Between the drive and the knuckle of a robot finger, an intermediate gear passes the torque on from a 17-tooth pinion to a 34-tooth wheel, both of module 0.5 and 20° pressure angle. It turns on a fixed pin, 8.5 mm from the pinion's axis and 12.75 mm from the wheel's, by way of a bronze bush of 4.02 mm outside diameter that is pressed into it, in a greased gap 3.05 mm wide between two aluminium walls. At its peak the knuckle gives 1.84 N m for 2 s, in either direction; make 300 a year.

The two centre distances leave one tooth count: 8.5 mm at module 0.5 is (17 + 17) / 2 × 0.5, so this gear has 17 teeth too, and doesn't change the ratio.

The wheel's pitch radius is 8.5 mm, so the teeth carry 1.84 / 0.0085 = 216 N. I use nearly the whole gap for them: 2.8 mm of width, with 0.25 mm left for both sides together. The tooth root then sees about 216 / (2.8 × 0.5 × 0.3) = 510 MPa. The torque comes in either direction, so that stress reverses. Soft steel would not last, and I take 16MnCr5, hobbed and case-hardened.

The 4 mm bore leaves 1.6 mm of metal under the tooth roots, more than a tooth's height. Hardening moves the bore a little, so it is ground afterwards, and the bush's press fit stays true.

CAD program (FreeCAD, mm):

```python
"""Knuckle idler. Z runs along its pin and counts from the middle of the drive: the gap's walls lie at 12.25 and 15.3."""

import FreeCAD as App
import Part
from FreeCAD import Vector
from math import acos, cos, degrees, pi, radians, sin, tan

BACKLASH = 0.06                            # times the module


def polar(origin, length, angle):
    return (origin[0] + length * cos(radians(angle)), origin[1] + length * sin(radians(angle)))


KNUCKLE_GEARS = (0.5, 17, 17, 34)          # module, pinion, idler, wheel: 2 : 1
GEAR_ROOM = 15.3
IDLER_GEAR = (12.35, 15.15)
IDLER_GEAR_BORE = 4


def teeth(module, count, shift=0):
    """Involute spur gear, 20 degrees, with a tooth on +X."""
    pitch, pressure = module * count / 2, radians(20)
    base, tip, root = pitch * cos(pressure), pitch + module * (1 + shift), pitch - module * (1.25 - shift)
    start = max(base, root)

    def half(r):
        angle = acos(min(base / r, 1))
        return degrees((pi / 2 + 2 * shift * tan(pressure) - BACKLASH) / count + tan(pressure) - pressure - tan(angle) + angle)

    def at(r, way, tooth):
        return Vector(*polar((0, 0), r, 360 * tooth / count + way * half(r)), 0)

    edges = []
    for k in range(count):
        if start > root:
            edges.append(Part.LineSegment(at(root, -1, k), at(start, -1, k)).toShape())
        edges.append(Part.Arc(at(start, -1, k), at((start + tip) / 2, -1, k), at(tip, -1, k)).toShape())
        edges.append(Part.LineSegment(at(tip, -1, k), at(tip, 1, k)).toShape())
        edges.append(Part.Arc(at(tip, 1, k), at((start + tip) / 2, 1, k), at(start, 1, k)).toShape())
        if start > root:
            edges.append(Part.LineSegment(at(start, 1, k), at(root, 1, k)).toShape())
        edges.append(Part.LineSegment(at(root, 1, k), at(root, -1, k + 1)).toShape())
    return Part.Face(Part.Wire(edges))


def make_knuckle_idler():
    profile = teeth(KNUCKLE_GEARS[0], KNUCKLE_GEARS[2])
    profile.translate(Vector(0, 0, IDLER_GEAR[0]))
    idler = profile.extrude(Vector(0, 0, IDLER_GEAR[1] - IDLER_GEAR[0]))
    return idler.cut(Part.makeCylinder(IDLER_GEAR_BORE / 2, GEAR_ROOM))


result = make_knuckle_idler()
Part.show(result)
```
